Children see this disc as the face of each wheel on a push-along toy; it hides the head of the axle and should show that the wheel is turning. It sits in a 21.5 mm recess, 1.4 mm deep, on a ledge that is open inside 20.2 mm, down to a floor 1.7 mm further in. Measured from that ledge, the axle's head, 6.5 mm across, comes as close as 0.1 mm from inside, and the tyre's side wall stands 2.7 mm out. It must stay on for good and offer no edge to pick at. A year's production takes 400,000, four to a toy.

With only 0.1 mm to the axle's head, the middle of the underside has to be flat. Round the head a clip could reach inward, but only by 1.7 mm. A hook that long and 0.8 mm thick, giving way by 0.2 mm, would be strained by 1.5 × 0.8 × 0.2 / 1.7² = 8%, and ABS yields below 3%. The cap is therefore bonded on the ledge and round its rim.

It is moulded in ABS, 21.4 mm across, with a chamfer on the inner edge to find the recess. The rim is 1.4 mm high and ends level with the hub, so there is no edge for a fingernail. From there a shallow dome rises 0.8 mm. That keeps the face 0.5 mm behind the tyre's side wall, which takes the knocks.

A slot 10 mm long, widening from 0.6 to 1.3 mm, runs from the centre to one side, and a fine line crosses the other. Being lopsided, they make the turning visible without print. At least 1.2 mm of plastic is left under them. The gate is on the rim, opposite the slot, where the hub hides it. But the rim has only 0.05 mm of room all round, and the stub of a gate can stand out further than that, so on a plain rim it could jam the cap or set it askew. The gate therefore sits in a notch, 0.4 mm deep and 2 mm wide, from the underside up to a height of 0.8 mm, where a stub of 0.3 mm stays within the rim. Above the notch the rim is whole, so a fingernail still finds no edge.

The model, in FreeCAD:

```python
"""Hub cap. The domed face of a wheel, with its slot and line; it hides the axle's head."""

import math

import FreeCAD as App
import Part
from FreeCAD import Vector

PLAY = 0.1
LEAD_IN = 0.3
HUB_CAP_D, HUB_CAP_T, HUB_DOME = 21.4, 1.4, 0.8
HUB_SLOT_W, HUB_SLOT_L, HUB_LINE_AT, HUB_LINE_W, HUB_LINE_L = (0.6, 1.3), 10, 6.5, 0.5, 15
GATE_NOTCH_DEEP, GATE_NOTCH_W, GATE_NOTCH_H = 0.4, 2, 0.8

rim = HUB_CAP_D / 2
top = HUB_CAP_T + HUB_DOME
dome_r = (rim**2 + HUB_DOME**2) / (2 * HUB_DOME)
dome_mid = Vector(rim / 2, 0, top - dome_r + math.sqrt(dome_r**2 - (rim / 2) ** 2))

edge = Part.makePolygon([
    Vector(0, 0, top),
    Vector(0, 0, 0),
    Vector(rim - LEAD_IN, 0, 0),
    Vector(rim, 0, LEAD_IN),
    Vector(rim, 0, HUB_CAP_T),
])
dome = Part.Arc(Vector(rim, 0, HUB_CAP_T), dome_mid, Vector(0, 0, top)).toShape()
profile = Part.Face(Part.Wire(edge.Edges + [dome]))
cap = profile.revolve(Vector(0, 0, 0), Vector(0, 0, 1), 360)

narrow, wide = (w / 2 for w in HUB_SLOT_W)
slot_z = HUB_CAP_T - 2 * PLAY
slot = Part.Face(Part.makePolygon([
    Vector(0, -narrow, slot_z),
    Vector(HUB_SLOT_L, -wide, slot_z),
    Vector(HUB_SLOT_L, wide, slot_z),
    Vector(0, narrow, slot_z),
    Vector(0, -narrow, slot_z),
])).extrude(Vector(0, 0, 2))
cap = cap.cut(slot)

line = Part.makeBox(
    HUB_LINE_W, HUB_LINE_L, 2,
    Vector(-HUB_LINE_AT - HUB_LINE_W / 2, -HUB_LINE_L / 2, HUB_CAP_T + PLAY / 2),
)
cap = cap.cut(line)

# keeps the gate's stub clear of the hub
notch = Part.makeBox(
    2 * GATE_NOTCH_DEEP, GATE_NOTCH_W, 2 * GATE_NOTCH_H,
    Vector(-rim - GATE_NOTCH_DEEP, -GATE_NOTCH_W / 2, -GATE_NOTCH_H),
)
cap = cap.cut(notch)

result = cap
Part.show(result)
```
